Fixed outer wall of a vacuum pump's drag stage, and foot of its stack of vane rows; 1,500 a year. Heights are from a ledge in the base.

- Base: 91 mm bore below the ledge, floor at −22 mm, 15 mm outlet hole in the side at −9.5 mm.
- Casing: 113 mm bore from +1 mm up.
- A 3 mm O-ring on the ledge, squeezed to 2.25 mm, pushes the stack up with an estimated 1.3 kN.
- First vane row: 0.5 mm sheet, 109 mm across, underside at +25.3 mm. The spacer above has a 106 mm bore and a skirt, 111 mm inside, down to +24.3 mm.
- Rotor blades: 104 mm across, from +21.5 mm.
- Smooth sleeve: 76 mm outside, −14 to +16 mm, 60,000 rpm clockwise from above. It grows 0.10 mm on the radius and leans 0.07 mm in a knock. Gas must go down along it.
- Inner ring: 83.08 mm flange, −19.5 to −16 mm, held here.
- Venting air arrives at +21 mm and should enter all round.

The sleeve is smooth, so the pumping grooves are here. Ten run down the bore, 2.15 mm deep, with a 60 mm lead. They are right-handed, so gas dragged clockwise moves down. The lands are 76.7 mm across. That leaves 0.35 mm at rest, 0.25 mm at speed and 0.18 mm in a knock, before the bearing mounts give. Chamfers of 2.25 mm, deeper than the grooves, open them at both ends.

Outside, the lowest 16 mm measure 86 mm. In the 91 mm bore this leaves a 2.5 mm passage round to the outlet hole. Above it a 90.97 mm pilot centres the piece, and a flange rests on the O-ring. The top has a recess of 109.4 mm, 0.4 mm deep: it places the sheet but leaves it 0.1 mm proud, to be clamped.

Venting air runs round a shallow outer groove and enters through three 2 mm holes, 120° apart.

It is turned from 6061 hollow bar, and the grooves are chased on the lathe.

The part in build123d (millimetres):

```python
"""Drag stator. z = 0 is its lower end, 19.5 mm below the ledge in the base."""

from collections import namedtuple
from itertools import accumulate
from build123d import *

EDGE, FINE_EDGE = 0.5, 0.3
PLAY = 0.03
MOTOR_H = 50
FOOT_H = 11
DAMPER_SEAT = 27.5
DAMPER_TOP = 37.5
BASE_H = 35
PLENUM_D = 91
BASE_FLOOR = 5
BASE_LEDGE = 27
STACK_GAP = 2.25
STACK_D = 113
VENT_Z = 13
Stage = namedtuple("Stage", "pitch row root hub blades angle thick vanes vane_angle")
LOWER = Stage(7.5, 3, 76, 40, 30, 20, 0.8, 36, 20)
MIDDLE = Stage(10, 4.5, 66, 40, 26, 25, 0.9, 32, 25)
UPPER = Stage(15.5, 8, 56, 46, 18, 35, 1, 24, 29)
STAGES = [LOWER] * 2 + [MIDDLE] * 3 + [UPPER] * 2
STATOR_GAP = 0.8
SPACER_D = 112.9
SPACER_BORE = 106
REBATE_D = 110.8
REBATE_H = 1.3
NEST_D, NEST_H = 109.4, 0.4  # locates the stator halves as they are laid
VENT_GROOVE_D, VENT_GROOVE_W, VENT_JET = 111, 3.15, 2
DRAG_HUB_H = 11
Pass = namedtuple("Pass", "d root")  # across the lands and across the floor of the grooves
FIRST_PASS = Pass(76.7, 81)
DRAG_STARTS, DRAG_LEAD, DRAG_W, DRAG_START = 10, 60, 4.15, -10
DRAG_D, DRAG_FLOOR, DRAG_PILOT, DRAG_EXIT = 86, 38, 16, 2.5  # z from the stators' lower end
INNER_FLANGE_D = 83
INNER_FLANGE_H = 3.5
BALL_BEARING = (8, 22, 7)
SEAT_Z = 47
Z_MOTOR = FOOT_H
Z_BASE = Z_MOTOR + MOTOR_H
Z_DRAG = Z_BASE + BASE_FLOOR + DRAG_EXIT
Z_HOUSING = Z_BASE + BASE_H
Z_VENT = Z_HOUSING + VENT_Z
Z_BEARING = Z_MOTOR + (DAMPER_SEAT + DAMPER_TOP - BALL_BEARING[2]) / 2
Z_SHAFT = Z_BEARING + BALL_BEARING[2]
Z_DRAG_HUB = Z_SHAFT + SEAT_Z
Z_DISCS = list(accumulate((s.pitch for s in STAGES), initial=Z_DRAG_HUB + DRAG_HUB_H))
Z_STATORS = [z + STATOR_GAP for z in Z_DISCS[1:-1]]
DRAG_FLANGE, DRAG_TOP, JET_Z = Z_BASE + BASE_LEDGE + STACK_GAP - Z_DRAG, Z_STATORS[0] - Z_DRAG, Z_VENT - Z_DRAG


def side(angle, r, z):
    """A place on the side of the pump, its z axis pointing outward and its y axis up."""
    return Rot(0, 0, angle) * Location(Plane((r, 0, z), x_dir=(0, 1, 0), z_dir=(1, 0, 0)))


THIRDS = (0, 120, 240)


def section(*corners):
    """Half section of a turned piece. A corner is (diameter, z) or (diameter, z, chamfer)."""
    with BuildSketch(Plane.XZ) as half:
        Polygon(*[(d / 2, z) for d, z, *_ in corners], align=None)
        for d, z, size in (c for c in corners if len(c) == 3):
            chamfer(half.vertices().sort_by_distance((d / 2, z))[0], size)
    return half.sketch


def ring(bore, d, z0, z1, *edge):
    """Half section of a plain ring."""
    return section((bore, z0, *edge), (d, z0, *edge), (d, z1, *edge), (bore, z1, *edge))


def sink(hole, *places):
    """Takes a hole out of the piece at each place."""
    with Locations(*places):
        add(hole, mode=Mode.SUBTRACT)


def rebate(top):
    """The top of a ring that carries a stator and takes the next ring's skirt."""
    return [(SPACER_D, top - REBATE_H, FINE_EDGE), (REBATE_D, top - REBATE_H), (REBATE_D, top + NEST_H), (NEST_D, top + NEST_H),
            (NEST_D, top), (SPACER_BORE, top)]


def lead_in(grooves):
    """The chamfer that trims the ends of the lands."""
    return abs(grooves.root - grooves.d) / 2 + 0.1


def drag_groove(grooves, start, end):
    """One helical groove: right-handed in a bore, where it pumps down, and left-handed outside, where it pumps up."""
    with BuildPart() as groove:
        with BuildLine() as path:
            Helix(DRAG_LEAD, end - start, grooves.d / 2, center=(0, 0, start), lefthand=grooves.root < grooves.d)
        mouth = grooves.d + (grooves.d - grooves.root) / 2
        sweep(ring(*sorted((mouth, grooves.root)), start, start + DRAG_W), path.line, is_frenet=True)
    return groove.part


def drag_stator_blank():
    pilot = PLENUM_D - PLAY
    with BuildPart() as p:
        revolve(section(
            (INNER_FLANGE_D, 0, FINE_EDGE), (DRAG_D, 0, FINE_EDGE), (DRAG_D, DRAG_PILOT), (pilot, DRAG_PILOT, EDGE),
            (pilot, DRAG_FLANGE), (SPACER_D, DRAG_FLANGE, FINE_EDGE), *rebate(DRAG_TOP), (SPACER_BORE, DRAG_FLOOR),
            (FIRST_PASS.d, DRAG_FLOOR, lead_in(FIRST_PASS)), (FIRST_PASS.d, INNER_FLANGE_H, lead_in(FIRST_PASS)),
            (INNER_FLANGE_D, INNER_FLANGE_H)))
    return p.part


with BuildPart() as p:
    add(drag_stator_blank())
    sink(drag_groove(FIRST_PASS, DRAG_START, DRAG_FLOOR + 1), *PolarLocations(0, DRAG_STARTS))
    revolve(ring(VENT_GROOVE_D, STACK_D, JET_Z - VENT_GROOVE_W / 2, JET_Z + VENT_GROOVE_W / 2), mode=Mode.SUBTRACT)
    with Locations(*[side(a, SPACER_D / 2, JET_Z) for a in THIRDS]):
        Hole(VENT_JET / 2, SPACER_D - SPACER_BORE)

result = p.part
```
